A laser machine's cabinet needs a bottom, 120 a year, that carries an 11 kg fume blower on rubber mounts, a vacuum pump and a dust box of about 5 kg each. Measured from the centreline (x) and the rear face of a cross tube (y), it lies on sole plates whose inner edges are at x ±326.5 and on a castor bar from y 238.5 to 318.5, between foot studs at x ±364 and up to the rear skin at y 327. The blower has M8 studs at x -225 and -142, y 21 and 226; the box M6 screws at x 88 and 312, y 120.5 and 216.5; the pump M6 studs at x -107 and 63, y 226.5 and 296.5, the rear pair reaching threads in the castor bar that may lie 2 mm out; and a 32 mm exhaust pipe passes at x 53, y 78.5.

The floor closes the cabinet and locates three units, so one flat sheet does: 2 mm DC01, 700 x 327 mm, laser cut with every hole in the same cut, then welded in and powder coated with the cabinet.

At 700 mm wide it laps each sole plate by 23.5 mm and still clears the foot studs by 14 mm. It fills the depth from cross tube to rear skin. The castor bar supports its rear part, and the blower's rear mounts stand only 12.5 mm in front of that bar.

Blower and box get ordinary clearance holes of 9 and 6.6 mm, as do the pump's front studs. The pump's rear studs screw into the bar below, whose threads can be 2 mm out after welding. Those two holes are therefore 11 mm, which leaves 2.5 mm all round a 6 mm stud. The exhaust hole is 32.2 mm, close enough round the 32 mm pipe to weld it in.

The model, in CadQuery:

```python
"""Floor. Here y = 0 lies 3.5 mm behind the cross tube's rear face, so each y is 3.5 less than in the brief."""

import cadquery as cq

SIDES = (1, -1)
CLEAR = {3: 3.4, 4: 4.5, 5: 5.5, 6: 6.6, 8: 9}
COUNTERBORE = {3: 6, 4: 8, 5: 10, 6: 11, 8: 15}
DEPTH = 650
SHEET = 1.5
IN_Y = DEPTH / 2 - SHEET
KNEE_D = 280
KNEE_Y = KNEE_D - DEPTH / 2
TUBE = 40
FLOOR_T, FLOOR_W, FLOOR_Y = 2, 700, KNEE_Y + SHEET + TUBE
HOSE_D = 32
BLOWER_X = -320
BLOWER_Y = 120
BLOWER_FEET = (83, 205)
BLOWER_FEET_X = 136.5
BLOWER_PORT_X = 218
BLOWER_PORT_Y = 45
SILENCER_L, SILENCER_TAIL, EXHAUST_R = 100, 30, 25
EXHAUST_AT = (BLOWER_X + BLOWER_PORT_X + SILENCER_L + SILENCER_TAIL + EXHAUST_R, BLOWER_Y - BLOWER_PORT_Y)  # the filtered air leaves through the floor; a hose elbow under it leads it to the shop's duct
BOX_X = 200
BOX_Y = BLOWER_Y + BLOWER_PORT_Y
BOX_L = 190
BOX_FEET = (BOX_L + 34, 96)
PUMP_AT = (-22, 258)
PUMP_FEET = (170, 70)
PUMP_STUD = 6


def grid(size, x=0, y=0):
    """The four corners of a rectangular pattern."""
    return [(x + a * size[0] / 2, y + b * size[1] / 2) for a in SIDES for b in SIDES]


PUMP_MOUNTS = grid(PUMP_FEET, *PUMP_AT)
BLOWER_MOUNTS = grid(BLOWER_FEET, BLOWER_X + BLOWER_FEET_X, BLOWER_Y)
BOX_SCREWS = grid(BOX_FEET, BOX_X, BOX_Y)

floor = (
    cq.Workplane("XY")
    .box(FLOOR_W, IN_Y - FLOOR_Y, FLOOR_T, centered=(True, False, False))
    .translate((0, FLOOR_Y, 0))
)
floor = floor.pushPoints(BLOWER_MOUNTS).circle(CLEAR[8] / 2).cutThruAll()
floor = floor.pushPoints(BOX_SCREWS).circle(CLEAR[6] / 2).cutThruAll()
floor = floor.pushPoints(PUMP_MOUNTS[1::2]).circle(CLEAR[PUMP_STUD] / 2).cutThruAll()
floor = floor.pushPoints(PUMP_MOUNTS[::2]).circle(COUNTERBORE[PUMP_STUD] / 2).cutThruAll()  # wide, over the castor bar's threads
floor = floor.pushPoints([EXHAUST_AT]).circle((HOSE_D + 0.2) / 2).cutThruAll()

result = floor
```
